Long bars run out over the side of a band saw's base. This part supports them there, level with the saw's table. Datum: the base's underside (z 0), the outer face of its side plate (y 0, outward positive) and the plane of the fixed jaw (x 0).
- The bar's underside is at z 264. Bars are up to 210 mm wide and lie from x 0 toward -x.
- The side plate is 3 mm steel and rises to z 173. It has two 9 mm holes at x -165 and -25, z 112.
- While a bar is being loaded, all of its 80 kg, 785 N, may press on the part's outer edge.
- Bars slide across it, wet with coolant.
- Yearly need: 2,000, one for each saw.

The rest is an angle of 3.04 mm sheet with a single bend: an upright against the side plate and a flange 40 mm deep at z 264. It is 198 mm long, from x -194 to 4, so the widest bar rests on it over 194 mm of its width.

The worst load is a whole bar on the flange's outer edge while it is drawn back out. Its weight bends the upright with 785 N x 38.5 mm = 30 N m. Its friction, taken as 0.2 on wet steel, pulls the flange outward and adds 157 N x 152 mm = 24 N m at the screws. At the screw holes, 180 mm of width remains, which gives about 195 N/mm². S235 yields at 235 N/mm², so it carries that with little to spare, while sheet of half the thickness would yield. A deeper flange would only lengthen the lever.

The upright runs on 22 mm below the screws. This foot presses against the side plate, and each screw then pulls with about (30,200 + 157 x 174) / 22 / 2 = 1,310 N, as the friction acts 174 mm above the foot's end. Ending the sheet closer to the holes would raise that pull.

The flange's two outer corners stick out 40 mm at hip height, where hands guide the bars, and square ones can cut. Both are therefore rounded to a radius of 10 mm, and the flange's edges are deburred before the sheet is bent. This leaves 178 mm of the outer edge straight; behind the rounding, the widest bar still has its 194 mm.

Laser and press brake make it without tools of its own, which suits 2,000 a year.

The model, in OpenSCAD:

```openscad
// Stock rest.

$fn = 96;

SHEET_THICK = 3.04;
CLEAR_M8 = 9;
STAND_H = 626;
REST_X = [-194, 4];
REST_SCREW_X = [-165, -25];
REST_SCREW_Z = 112;
WORK_Z = 890;
FLANGE = 40;  // its edges are deburred
CORNER_R = 10;

top = WORK_Z - STAND_H;
bottom = REST_SCREW_Z - 22;
eps = 0.01;

function arc(centre, r, start, end, steps = $fn / 4) =
    [for (i = [0 : steps])
        let (a = start + (end - start) * i / steps)
        centre + r * [cos(a), sin(a)]];

// Sheet of thickness t, bent once with an inside radius of t.
module folded(t) {
    bend = [2 * t, top - 2 * t];
    polygon(concat(
        [[FLANGE, top]],
        arc(bend, 2 * t, 90, 180),
        [[0, bottom], [t, bottom]],
        arc(bend, t, 180, 90),
        [[FLANGE, top - t]]
    ));
}

// its flange carries long stock at working height
module rest() {
    difference() {
        translate([REST_X[0], 0, 0])
            rotate([90, 0, 90])
                linear_extrude(REST_X[1] - REST_X[0])
                    folded(SHEET_THICK);

        for (x = REST_SCREW_X)
            translate([x, -eps, REST_SCREW_Z])
                rotate([-90, 0, 0])
                    cylinder(d = CLEAR_M8, h = SHEET_THICK + 2 * eps);

        // rounds the flange's outer corners, where hands guide the bars
        for (side = [0, 1])
            translate([REST_X[side], FLANGE, top - SHEET_THICK - eps])
                mirror([side, 0, 0])
                    linear_extrude(SHEET_THICK + 2 * eps)
                        polygon(concat(
                            [[-eps, eps]],
                            arc([CORNER_R, -CORNER_R], CORNER_R, 180, 90)
                        ));
    }
}

rest();
```
